Two joints of a robot arm have a motor drive board whose power transistors run hot. This part leads their heat to a metal plate below, past a brake.

Datum: the plate's face and the joint's axis.
- Plate: aluminium, Ø134. M3 threads are possible in it.
- Board: its underside is 55 mm above the plate. The transistors lie between y = 28 and 50 mm, over a width of 50 mm. A soft pad, 1.2 mm thick when squeezed, comes between.
- Between y = 34 and 39.5 mm, parts up to 2.5 mm high hang under the board.
- Brake: Ø77, 30 mm high, on the axis. An encoder board of 27 mm radius lies 37 to 41 mm up.
- Board posts stand at x = ±30.4, y = 30.4 mm, 6.4 mm across corners.
- At most 0.7 K/W from top to plate.
- Air up to 45 °C. 800 a year.

The heat must climb down 54 mm beside a brake, so the section is a Z: a head under the transistors, an upright leg and a foot on the plate. The section is the same over the whole width, so I saw it from a 6063-T6 extrusion, which conducts well, and mill only the two contact faces.

The leg starts at y = 40 mm, 1.5 mm clear of the brake. It is 10 mm thick and 50 wide, so about 46 mm of path gives 0.046/(200 × 0.0005) = 0.46 K/W, leaving something for the corners. A width of 50 mm passes between the board posts with 2 mm each side.

The head is 8 mm thick. A groove 1.5 mm deep, with the pad's 1.2 mm, gives the hanging parts 2.7 mm. The top is milled to 53.8 mm above the sole, which sets the pad's squeeze. Two M3 screws go through the 7 mm foot, outside the leg, where a driver reaches them from above while the board is off.

The part in CadQuery (millimetres):

```python
"""Heat sink. Leads the heat of the board's bridge past the brake to the rear plate. Its groove clears the capacitors and the thermistor under the bridge."""

import cadquery as cq

CLEARANCE = {3: 3.4, 4: 4.5, 5: 5.5, 6: 6.6, 8: 9, 12: 13.5}
HEAT_SINK = dict(w=50, nose=28, leg=(40, 50), toe=62, head=8, foot=7, groove=(34, 39.5), groove_depth=1.5, corner=0.5, root=1.5, screws=[(-16, 58), (16, 58)])
THERMAL_GAP = 1.2
EXTRA_LARGE = dict(brake_h=30)


def heat_sink_height():
    return EXTRA_LARGE["brake_h"] + 25 - THERMAL_GAP


def heat_sink_body():
    """The extrusion, from the rear plate's face. Sole and lands are milled flat."""
    s, top = HEAT_SINK, heat_sink_height()
    (inner, outer), (near, far) = s["leg"], s["groove"]
    nose, toe, foot = s["nose"], s["toe"], s["foot"]
    floor, chin = top - s["groove_depth"], top - s["head"]
    outline = [(inner, 0), (toe, 0), (toe, foot), (outer, foot), (outer, top), (far, top), (far, floor), (near, floor), (near, top), (nose, top), (nose, chin), (inner, chin)]

    def edge(y, z):
        return cq.selectors.NearestToPointSelector((0, y, z))

    return (
        cq.Workplane("YZ")
        .polyline(outline).close()
        .extrude(s["w"] / 2, both=True)
        .edges(edge(toe, foot) + edge(far, floor) + edge(near, floor) + edge(nose, chin))
        .fillet(s["corner"])
        .edges(edge(outer, foot) + edge(inner, chin))
        .fillet(s["root"])
    )


def heat_sink_holes():
    return cq.Workplane("XY").pushPoints(HEAT_SINK["screws"]).circle(CLEARANCE[3] / 2).extrude(HEAT_SINK["foot"])


result = heat_sink_body().cut(heat_sink_holes())
```
